A small lamp on a pool robot shines ahead through a teardrop window. This part gathers the light of one LED and holds the lens. Depths count back from the outer face of the housing.

- Window: an arc of 8.1 mm radius whose two flanks run at 34° to the axis into a rounded point.
- Lens: the same shape with 6.9 mm radius, its back 1.2 mm deep.
- LED board: a disc 14 mm across, its face 8 mm deep, the LED in the middle.
- A rubber cover of 13.3 mm bore is pulled on from behind, its mouth 2.4 mm deep, and must grip.
- The part goes in from outside and must hide the window's edge. The recess round the window leaves it 9.2 mm of radius.
- Splashes and sun; no load beyond handling.
- 40,000 a year.

The part needs a mirror surface and fine edges, so it is moulded in ABS, which takes chrome plating well.

A flange 1 mm thick and 9 mm in radius lies on the housing's face and covers the window's edge by 0.9 mm. Behind it an 8 mm teardrop fits the window with 0.1 mm all round and stops the lamp from turning. A rebate 7 mm in radius, its floor 1.2 mm behind the housing's face, takes the lens with 0.1 mm of play for adhesive.

The mirror is a cone that opens from 6.4 mm at the LED to 12 mm at the lens over 6.8 mm, so its wall stands 22° to the beam.

Outside, the back is a cone too, 14.2 mm across where the rubber cover starts. That stretches the 13.3 mm bore by 7 %, but 1 mm further back the cone is no wider than the bore, and its 24° slope tends to push the cover off. The grip comes from the LED board, which is glued to the cone's end: its 14 mm disc stretches the bore by 5 %. The cone's wall stays near 1.5 mm. The flange is the widest section, so two plain mould halves can part under it.

CAD program (OpenSCAD, mm):

```openscad
// Reflector.

$fn = 96;

lamp_r = 8;
lamp_point = 34;  // the lens is a drop whose flanks stand lamp_point off its axis
lamp_flange = 1;
lamp_depth = 8;
lamp_rebate = 1.2;
eps = 0.01;

floor_z = -lamp_rebate;

// The lamps' outline: a circle and two tangents that meet in a rounded point.
module drop(r) {
    point_r = r - lamp_r + 2.4;
    hull() {
        circle(r);
        translate([0, -(r - point_r) / sin(lamp_point)])
            circle(point_r);
    }
}

module reflector() {
    difference() {
        union() {
            linear_extrude(lamp_flange)
                drop(lamp_r + 1);
            translate([0, 0, 2 * floor_z])
                linear_extrude(-2 * floor_z)
                    drop(lamp_r);
            translate([0, 0, -lamp_depth])
                cylinder(h = lamp_depth + 2 * floor_z, r1 = 4.6, r2 = 7.1);
        }

        // the lens's rebate
        translate([0, 0, floor_z])
            linear_extrude(3)
                drop(lamp_r - 1);

        // the bowl, open at both ends
        rotate_extrude()
            polygon([
                [0, -lamp_depth - eps],
                [3.2, -lamp_depth - eps],
                [3.2, -lamp_depth],
                [6, floor_z],
                [6, floor_z + eps],
                [0, floor_z + eps]
            ]);
    }
}

reflector();
```
